A push key in the side wall of a small hand-held controller passes a fingertip's press to a switch inside. The same key serves both sides.

- Datum: the opening's centre, with z = 0 on the wall's outer face at y = -0.9; y up, z outward. The wall is 1.2 thick and leans inward by 1° both above and below y = -0.9.
- Opening: y = -3.2 to 3.2, corners R0.4. It is 5.1 wide at y = -0.9, where two shells meet, and narrows to 4.9 at the bottom and 4.7 at the top.
- Switch: plunger face 1.7 x 0.8 at y = -0.7, z = -2.4; stroke 0.2, force 2.2 N.
- Room behind the wall: 3.8 to each side, up to y = 4.9, and inward to a circuit board's edge at z = -3.2.
- Assembly: the key drops into the lower shell, then the upper shell comes down over it. It must not fall out.
- Use: indoors, by bare fingers; it should end flush when pressed.
- Quantity: 10,000 a year.

The switch sits below the opening's centre, so the key rocks instead of sliding straight. It is moulded in polycarbonate, which gives the small flange and close fit in one piece.

The body is 4.5 x 6 mm, which leaves about 0.1 mm a side at the opening's narrow top. A flange 6.5 mm wide and 1 mm thick keeps it behind the wall with 0.1 mm of play where the shells meet. The wall's lean takes 0.09 mm of that by y = 4.3 and leaves 0.01 mm; this doesn't pinch the key, which can still give 0.1 mm inward before it meets the switch. The flange reaches up to y = 4.7, and the key pivots at y = 4.3, where the flange's chamfer begins.

Only the lower end stands proud, by 0.4 mm; the face then slopes to z = -1.1 at the top, 1.0 mm below the leaning wall. A finger at y = -2.2 has a lever of 6.5 mm against the plunger's 5.0 mm, so the switch's 2.2 N becomes 1.7 N. The 0.1 mm gap and 0.2 mm stroke become 0.4 mm at the finger, and the key ends flush.

The chamfer, 0.4 x 0.2 mm, leads the upper shell over the flange.

CAD program (CadQuery, mm):

```python
"""Side key. The wall's outer face lies on z = 0; z points out of the controller and y up."""

import cadquery as cq

DRAFT = 1
WALL = 1.2
KEY_W = 4.5
KEY_H = 6
KEY_R = 0.4
KEY_PROUD, KEY_SUNK, KEY_BACK = 0.4, 1.1, 2.3
KEY_EAR, FLANGE_BELOW, FLANGE_ABOVE, FLANGE_PLAY = 1, 2, 4.7, 0.1

key = (
    cq.Workplane("XY", origin=(0, 0, -KEY_BACK))
    .placeSketch(cq.Sketch().rect(KEY_W, KEY_H).vertices().fillet(KEY_R))
    .extrude(KEY_BACK + KEY_PROUD, taper=DRAFT)
    .cut(
        cq.Workplane("YZ")
        .polyline([(-KEY_H / 4, KEY_PROUD), (KEY_H / 2, -KEY_SUNK), (KEY_H / 2, KEY_PROUD)])
        .close()
        .extrude(KEY_W, both=True)
    )
    .edges("|X").edges(">Z").edges(">Y")
    .fillet(3)
)

# behind the wall; the key rocks about its top edge, and its switch lies under the board, near the proud end
flange = (
    cq.Workplane("XY", origin=(0, (FLANGE_ABOVE - FLANGE_BELOW) / 2, -KEY_BACK))
    .placeSketch(
        cq.Sketch().rect(KEY_W + 2 * KEY_EAR, FLANGE_BELOW + FLANGE_ABOVE).vertices().fillet(0.6)
    )
    .extrude(KEY_BACK - WALL - FLANGE_PLAY, taper=2 * DRAFT)
)
# lead-in for the top shell
face = -WALL - FLANGE_PLAY
flange = flange.cut(
    cq.Workplane("YZ")
    .polyline([(FLANGE_ABOVE - 0.4, face), (FLANGE_ABOVE, face - 0.2), (FLANGE_ABOVE, face)])
    .close()
    .extrude(KEY_W, both=True)
)

result = key.union(flange)
```
